A show screen on a patrol robot hangs in a rack of welded 30 mm square aluminium tube, and each side frame of the rack needs an upper horizontal member, 120 a year in all. It fits between a front post and a rear upright whose facing sides are 280 mm apart. From its middle, a cross bar lies on top 73 mm to the rear, held by a vertical M6 bolt through both tubes. A ring bolt with an M4 thread is screwed into one side face, 61 mm forward of the middle; only one of the two rails carries it. The cross bar's M6 bolt brings up to 300 N, up or down. The rack is coated after welding.

The neighbours are 30 mm aluminium tube, so I use the same section in 6061 with a 1.5 mm wall and saw it square to 280 mm for butt welds. Taken as a beam resting on its ends, it bends by 300 N x 67 mm x 213 mm / 280 mm = 15 N m at the bolt. With the holes taken out, the section modulus is about 1,050 mm³, so the stress is 15 MPa, low even for metal softened by welding.

A bolt tightened through a wall this thin would crush it. The hole is therefore 10.1 mm right through, for a 10 mm sleeve that is welded in and carries the clamping force. The ring's 6 mm hole goes through one wall only, for an M4 rivet nut. Both rails get it, so there is one drawing and one drilling jig; on the second rail it stays empty.

The model, in CadQuery:

```python
"""Upper rail."""

import cadquery as cq

TUBE, TUBE_WALL, TUBE_R = 30, 1.5, 3
RACK_SLEEVE = (7, 10)  # keep bolts from crushing the tubes
POST_Y, RACK_UPRIGHT_Y = -120, 190
FRONT_BAR = (108, 1135)  # y and z of the cross bars
CONDUIT_RING_Y = -26
DISPLAY_Y = (POST_Y + RACK_UPRIGHT_Y) / 2
RIVET_NUT_HOLE = {4: 6, 5: 7, 6: 9}


def square_tube(length, width=TUBE, depth=TUBE, wall=TUBE_WALL, radius=TUBE_R):
    """A tube along x, centred."""
    outer = cq.Workplane("XY").box(length, width, depth).edges("|X").fillet(radius)
    inner = (
        cq.Workplane("XY")
        .box(length, width - 2 * wall, depth - 2 * wall)
        .edges("|X")
        .fillet(radius - wall)
    )
    return outer.cut(inner)


RACK_SLEEVE_HOLE = RACK_SLEEVE[1] + 0.1

length = RACK_UPRIGHT_Y - POST_Y - TUBE
tube = square_tube(length)

# right through, for the front bar's sleeve
sleeve_hole = (
    cq.Workplane("XY", origin=(FRONT_BAR[0] - DISPLAY_Y, 0, -TUBE / 2))
    .circle(RACK_SLEEVE_HOLE / 2)
    .extrude(TUBE)
)

# in the +y wall only, for the conduit ring's rivet nut
rivet_nut_hole = (
    cq.Workplane("XZ", origin=(CONDUIT_RING_Y - DISPLAY_Y, TUBE / 2, 0))
    .circle(RIVET_NUT_HOLE[4] / 2)
    .extrude(TUBE_WALL)
)

result = tube.cut(sleeve_hole).cut(rivet_nut_hole)
```
